Up to 300 A of welding current leaves a positioner through this terminal. It sits in an insulator with a 10.2 mm bore, 29 mm long, behind which is a slot 12.2 mm wide and 8 deep. Lengths count from the slot's floor. In front of the insulator come a 5 mm jam nut, 7.6 mm for the welder's cable lug and a washer, and an 8.4 mm nut, all M10. Behind, an internal cable lug, 16 mm wide, is fixed by an M8 screw from below, 18 mm back from the slot's floor. Other metal begins 31 mm behind that floor. Users tighten the outer nut hard and pull on the cable, and neither may turn the terminal. The yearly number is 300.

The part must conduct, take two threads and resist turning. I turn it from brass bar, which carries current far better than stainless steel and doesn't rust under the lug.

The front is 10 mm round and 50 mm long: 29 for the insulator and 21 for nuts and lug. M10 thread covers the last 24 mm. Its 52 mm² core carries 300 A at 5.7 A/mm², which makes about 5 W over the whole length.

The head is 20 mm across with two flats milled 12 mm apart. They lie in the 12.2 mm slot and keep the stud from turning. Each flat is 16 mm wide, so the lower one seats the internal lug over its full width. The M8 thread runs through all 12 mm. At 27 mm long, the head ends 4 mm short of the metal behind.

The model, in CadQuery:

```python
"""Ground stud."""

import cadquery as cq

STUD_D = 10
STUD_L = 50
STUD_HEAD_D, STUD_HEAD_L, STUD_FLATS, STUD_SCREW = 20, 27, 12, 18  # the flats key it in the insulator's slot, and the lower one takes the internal lug

head = (
    cq.Workplane("XY")
    .circle(STUD_HEAD_D / 2)
    .extrude(-STUD_HEAD_L)
    .edges("%CIRCLE")
    .chamfer(0.5)
    .intersect(
        cq.Workplane("XY").rect(STUD_HEAD_D + 2, STUD_FLATS).extrude(-STUD_HEAD_L)
    )
)

shank = (
    cq.Workplane("XY")
    .circle(STUD_D / 2)
    .extrude(STUD_L)
    .faces(">Z")
    .edges()
    .chamfer(1)
)

screw_hole = (
    cq.Workplane("XZ", origin=(0, 0, -STUD_SCREW))
    .circle(8 / 2)
    .extrude(STUD_FLATS, both=True)
)

stud = head.union(shank).cut(screw_hole)

result = stud
```
